This shaft times the sealing head of a strapping machine. Positions are in mm along the shaft from the middle cam, positive to the right.

- Two ball bearings, 17 x 35 x 10, sit at -74 to -64 and 64 to 74.
- Five cams with 17 mm bores and 5 mm keyways fill -52 to 62. A 2 mm spacer follows, then the right bearing, and another 2 mm spacer.
- A switch disc fills 76 to 82. Its bore has a flat 7.1 mm from the axis, on the same side as the cams' keyways. A washer and an M6 screw must clamp this stack.
- A gearmotor on the left, from -124 to -74, has a 14 mm hollow shaft with a 5 mm keyway. It gives up to 12 Nm at 40 rpm.
- The cams at -24, 0 and 24 can each be pressed down with 600 N at once.
- The cams must slide on from one end.
- 1,000 a year.

All cams go on from the right, so the shaft keeps one diameter to the right of its collar. The collar is 22 mm across and runs from -64 to -52. The left bearing seats against one side of it and the cam stack against the other. To its right the shaft is 16.98 mm, a sliding fit for cams, spacers and bearing. It ends at 81.5, half a millimetre short of the stack, so the end screw clamps the parts and not the shaft.

Three loads of 600 N over a 138 mm bearing span give 48 Nm at the middle. With the 3 mm deep keyway that is about 123 MPa, which suits C45 without hardening. At the 14 mm drive end, 12 Nm gives under 50 MPa in shear even on the 11 mm left beside the keyway.

The shaft is turned from both ends. One long keyway serves all five cams. It is milled in the same holding as the drive keyway and the flat, so the timing does not depend on resetting the shaft.

The model, in CadQuery:

```python
"""Camshaft."""

import cadquery as cq

PITCH = {2: 0.4, 3: 0.5, 4: 0.7, 5: 0.8, 6: 1, 16: 2}
WALL_OUT = 74
SHAFT_D = 17
BEARING_W = 10
COLLAR_D = 22
DRIVE_D = 14
SLIP = 0.02
KEY = 5
CAM_KEY = (-50, 60)
DRIVE_KEY = (-113, -88)
SHAFT_FROM = -120
SHAFT_TO = 81.5
SHAFT_FLAT = 7
CAM_T = 8
BAR = 24
CAMS_X = [-2 * BAR - CAM_T / 2 + k * BAR for k in range(5)]  # heater, rear clamp, press, front clamp, slide


def blind_thread(body, z, d, depth):
    """A threaded hole on the z axis, down from the top face at height z."""
    for diameter, deep in ((d, depth), (d - PITCH[d], depth + 4 * PITCH[d])):
        body = body.faces(">Z").workplane(origin=(0, 0, z)).hole(diameter, deep)
    return body


def turned(*profile):
    """A (radius, height) profile revolved about z."""
    return cq.Workplane("XZ").polyline(profile).close().revolve(360, (0, 0, 0), (0, 1, 0))


def camshaft_profile():
    r, drive, cams, seat = SHAFT_D / 2, (DRIVE_D - SLIP) / 2, (SHAFT_D - SLIP) / 2, BEARING_W - WALL_OUT
    return [(drive - 1, SHAFT_FROM), (drive, SHAFT_FROM + 1), (drive, -WALL_OUT), (r - 0.5, -WALL_OUT),
            (r, 0.5 - WALL_OUT), (r, seat), (COLLAR_D / 2, seat), (COLLAR_D / 2, CAMS_X[0]), (cams, CAMS_X[0]), (cams, SHAFT_TO - 0.5),
            (cams - 0.5, SHAFT_TO)]


shaft = turned((0, SHAFT_FROM), *camshaft_profile(), (0, SHAFT_TO))
for d, (start, end) in ((SHAFT_D, CAM_KEY), (DRIVE_D, DRIVE_KEY)):
    keyway = cq.Workplane("YZ", origin=(d / 2, 0, (start + end) / 2)).slot2D(end - start, KEY, 90).extrude(-3)
    shaft = shaft.cut(keyway)
shaft = shaft.cut(
    cq.Workplane("XY", origin=(SHAFT_FLAT + 5, 0, WALL_OUT + 1)).box(10, SHAFT_D, 10, centered=(True, True, False))
)
shaft = blind_thread(shaft, SHAFT_TO, 6, 12)

result = shaft
```
